A press cylinder fills itself through a check valve, which must shut tight when pressing starts and open again for the return. This is its moving closure. Zero is the valve sleeve's front face; distances run rearward.

- Seat: a 45 degree cone in the sleeve, from 31 mm across at zero to 28 mm.
- Guide: 10 mm bore from 30 to 37 mm.
- Pilot piston: 11 mm long with an M6 x 1 thread through it, front face at 54 mm when shut. It screws on from behind.
- Opening travel: 6 mm forward, in a chamber 39 mm wide.
- Cylinder pressure up to 220 bar presses it shut. The pilot can push it forward with 6.1 kN while it is still held. A spring pulls it back through the thread with 44 to 72 N.
- Works in clean hydraulic oil; 60 a year.

Tightness depends on the cone running true to the guide, so I turn cone and stem in one chucking, from toughened 42CrMo4.

The head is 32 mm across with a 45 degree cone that covers the whole seat. At 220 bar it is pressed down with 16.6 kN on 139 mm² of seat, measured along the axis: 119 MPa. The head is 7 mm thick, and shear round the seat's inner edge is about 24 MPa.

The stem is 9.9 mm, which slides in the 10 mm guide and leaves most of the 28 mm bore to the oil. When the pilot pushes against a held poppet, the stem sees 80 MPa. That push goes through a shoulder at 54 mm, so the M6 thread behind it carries only the spring and its own tightening. A short relief lets the piston screw fully home.

Two 3 mm holes in the front face take a pin spanner for that joint.

The model, in CadQuery:

```python
"""Prefill poppet."""

import math
import cadquery as cq

SEAT_D = 28
STEM_D = 10
PILOT_AT = 54
PILOT_L = 11
JIG_POINT = math.tan(math.radians(31))  # drill of 118 degrees
SEAT_CONE = 1.5

STEM_R = (STEM_D - 0.1) / 2
TOP = PILOT_AT + PILOT_L - 1

# Half a lengthwise section, (radius, z)
poppet = (
    cq.Workplane("XZ")
    .polyline([
        (0, -5),
        (15.5, -5),
        (16, -4.5),
        (16, -0.5),
        ((SEAT_D - 1) / 2, SEAT_CONE + 0.5),
        (STEM_R, SEAT_CONE + 0.5),
        (STEM_R, PILOT_AT - 0.3),
        (STEM_R - 0.3, PILOT_AT),
        (2.25, PILOT_AT),
        (2.25, PILOT_AT + 2),
        (3, PILOT_AT + 2),
        (3, TOP - 0.7),
        (2.3, TOP),
        (0, TOP),
    ])
    .close()
    .revolve(360, (0, 0), (0, 1))
)

# spanner holes
drill = (
    cq.Workplane("XZ")
    .polyline([(0, 0), (1.5, 0), (1.5, 3), (0, 3 + 1.5 * JIG_POINT)])
    .close()
    .revolve(360, (0, 0), (0, 1))
)
for y in (9, -9):
    poppet = poppet.cut(drill.translate((0, y, -5)))

result = poppet
```
